- Purpose: a rest for a scrap car's sill, on the end of a cradle arm. The sill crosses it at right angles.
- Datum: centre of the arm's end, a hollow section 80 wide × 140 high with 8 mm walls.
- The sill lies 85 to 210 mm in front of the datum. It must be at least 100 mm above the arm's top, and it mustn't slide off forward.
- Load: 10.1 kN downward, anywhere in that range.
- Fluid that gets into the arm must run out here.
- A rubber drain cup parks on this part when not in use. Its neck is 12 mm in diameter and 10 mm long, and it is pushed in by hand from the front.
- 120 a year.

The sill's position varies by 125 mm, so the rest is a long edge: a flat S355 plate standing across the arm's end, laser-cut with all its features and welded on.

The top edge is 428 mm long and 122 mm above the arm. It reaches 280 mm forward and 148 back. Three round notches, 8 mm deep at 27 pitch, lie 199, 226 and 253 mm forward. The first bites under the sills that sit furthest forward; the other two lie past the sill's range, to catch one that slips.

The plate is 10 mm thick, to fit the cup's neck. At the arm's front edge it is 270 mm deep, so 10.1 kN at 170 mm gives 14 MPa. Below the overhang the plate tapers to a 150 mm foot.

A 64 × 120 mm window leaves the arm open. The half-round at its bottom reaches below the arm's inner floor, so no puddle stays.

The cup snaps through a 10 mm mouth into a 12 mm seat. A flared lead-in with 3 mm lips spares the rubber.

CAD program (FreeCAD, mm):

```python
"""Front corner plate, drawn flat: from the middle of the arm's end, x runs backward and y up."""

import math
import FreeCAD as App
import Part
from FreeCAD import Vector

MEDIUM = 10
ARM_H = 140
ARM_W = 80
ARM_WALL = 8
FRONT_RISE = 122
CORNER_DROP = 8
CORNER_FRONT = -280
CORNER_REAR = 148
CORNER_LIP = 62
CORNER_FOOT_W = 150
WINDOW_H, DRAIN_R, TOOTH_R, TOOTH_PITCH = 120, 6, 8, 27
PARK, PARK_D, PARK_MOUTH = (-118, -14), 12, 10  # notch for the suction cup, from the middle of the arm
PARK_FLARE, PARK_LIP_R = 15, 3  # its lead-in


def tan(degrees):
    return math.tan(math.radians(degrees))


def upright_edges(solid):
    return [e for e in solid.Edges if e.BoundBox.ZLength > MEDIUM / 2]


def outline(*corners):
    """A plate through (x, y, corner radius)."""
    points = [Vector(x, y, 0) for x, y, radius in corners]
    solid = Part.Face(Part.makePolygon(points + points[:1])).extrude(Vector(0, 0, MEDIUM))
    for x, y, radius in corners:
        corner = Vector(x, y, MEDIUM / 2)
        edges = [e for e in upright_edges(solid) if e.CenterOfMass.distanceToPoint(corner) < 0.01]
        solid = solid.makeFillet(radius, edges)
    return solid


rise = FRONT_RISE
teeth = 3

top, foot = ARM_H / 2 + rise, -ARM_H / 2 - CORNER_DROP
plate = outline((-CORNER_FOOT_W / 2, foot, 15), (CORNER_FOOT_W / 2, foot, 15), (CORNER_REAR, top - CORNER_LIP, 30),
                (CORNER_REAR, top, 6), (CORNER_FRONT, top, 6), (CORNER_FRONT, top - CORNER_LIP, 30))

window_w = ARM_W - 2 * ARM_WALL
window = Part.makeBox(window_w, WINDOW_H, MEDIUM, Vector(-window_w / 2, -WINDOW_H / 2, 0))
window = window.makeFillet(5, upright_edges(window))
drain = Part.makeCylinder(DRAIN_R, MEDIUM, Vector(0, -WINDOW_H / 2, 0))

# the notch: a round seat that opens into the funnel
neck = math.sqrt((PARK_D / 2) ** 2 - (PARK_MOUTH / 2) ** 2)
funnel = [(-neck, PARK_MOUTH / 2), (-PARK_D / 2, PARK_MOUTH / 2),
          (-PARK_D / 2 - 60, PARK_MOUTH / 2 + 60 * tan(PARK_FLARE))]
points = [Vector(x, y, 0) for x, y in funnel] + [Vector(x, -y, 0) for x, y in reversed(funnel)]
seat = Part.Arc(points[-1], Vector(PARK_D / 2, 0, 0), points[0]).toShape()
notch = Part.Face(Part.Wire(Part.makePolygon(points).Edges + [seat])).extrude(Vector(0, 0, MEDIUM))
notch.translate(Vector(PARK[0], PARK[1], 0))

plate = plate.cut(window).cut(drain).cut(notch).removeSplitter()

lips = [e for e in upright_edges(plate)
        if PARK_D < math.dist((e.CenterOfMass.x, e.CenterOfMass.y), PARK) < 60 and e.CenterOfMass.x < PARK[0]]
plate = plate.makeFillet(PARK_LIP_R, lips)

for k in range(teeth):
    plate = plate.cut(Part.makeCylinder(TOOTH_R, MEDIUM, Vector(CORNER_FRONT + (k + 1) * TOOTH_PITCH, top, 0)))

result = plate.removeSplitter()
Part.show(result)
```
